At the top of a domed wire cage, an M3 stud comes down through a 0.8 mm brass disc of 34 mm diameter, in a 3.2 mm hole, and ends 3.9 mm below the disc's underside. Design the piece that draws the stud tight from inside the cage. Through this stud the whole automaton, about 11 N, is lifted by its carrying ring; allow twice that for a jerk. It hangs in view over the bird, so it should finish the dome neatly, and it must go on by hand where no spanner reaches. It is a gilt, indoor piece, and 150 are made each year.

This is a nut that people look at from below. C360 brass suits it: it turns to a fine profile, taps well and takes gilding. Thread and seat are cut in one set-up, so the face pulls square against the disc.

The M3 hole is 4.8 mm deep. The stud enters 3.9 mm, more than its own diameter, and 0.9 mm is left so that it clamps the disc before it bottoms. With 22 N on it the thread is hardly loaded. But the nut is only finger-tight, and a dry thread would let the stud unscrew when the carrying ring is twisted, which would drop the automaton. So the thread is set with medium-strength thread locker when the cage is put together; if the ring is twisted hard, nut and stud turn together in the disc's hole. Gold slows the locker's cure, so the gilt threads get activator first.

The seat is 9.6 mm across inside the chamfer of its 10 mm rim, which spreads the pull well beyond the 3.2 mm hole in thin sheet. Below it a waist and an 8.8 mm bead give finger and thumb a grip. The blind end narrows to a 3.4 mm tip, so no stud shows. The whole piece is 8.5 mm long.

The part in OpenSCAD (millimetres):

```openscad
// Finial. The nut under the disc at the cage's top.
//
// Its tip is at z = 0; its seat, at z = FINIAL_H, lies on the disc's underside.

$fn = 96;
eps = 0.01;

LEAD_IN = 0.2;
FINIAL_H = 8.5;
FINIAL_TAPPED = 4.8;

function xy(p) = [p[0], p[1]];
function unit(v) = v / norm(v);

// The arc of radius r that rounds the corner at here, between its neighbours.
function arc(before, here, after, r) =
    let (
        back = unit(before - here),
        on = unit(after - here),
        half = acos(back * on) / 2,
        centre = here + unit(back + on) * r / sin(half),
        start = here + back * r / tan(half) - centre,
        from = atan2(start[1], start[0]),
        turn = sign(cross(on, back)) * (180 - 2 * half),
        steps = ceil($fn * abs(turn) / 360)
    )
    [for (i = [0 : steps])
        let (a = from + turn * i / steps)
        centre + r * [cos(a), sin(a)]];

// A closed line through (x, y), or (x, y, radius) where the corner is rounded.
function path(points) =
    let (count = len(points))
    [for (k = [0 : count - 1])
        let (p = points[k])
        each len(p) < 3
            ? [p]
            : arc(xy(points[(k + count - 1) % count]), xy(p),
                  xy(points[(k + 1) % count]), p[2])];

// (radius, height) points of a piece that is turned about z.
module half_section(points) {
    polygon(path(points));
}

module finial() {
    difference() {
        rotate_extrude()
            half_section([
                [0, 0], [1.7, 0], [1.9, 0.2], [2.3, 3.6],
                [4.4, 4, 1.2], [4.4, 5.7, 0.8], [3.7, 6.7, 1], [5, 7.9],
                [5, FINIAL_H - LEAD_IN], [5 - LEAD_IN, FINIAL_H], [0, FINIAL_H]
            ]);
        // M3, set with activator and medium-strength thread locker
        translate([0, 0, FINIAL_H - FINIAL_TAPPED])
            cylinder(r = 1.5, h = FINIAL_TAPPED + eps);
    }
}

finial();
```
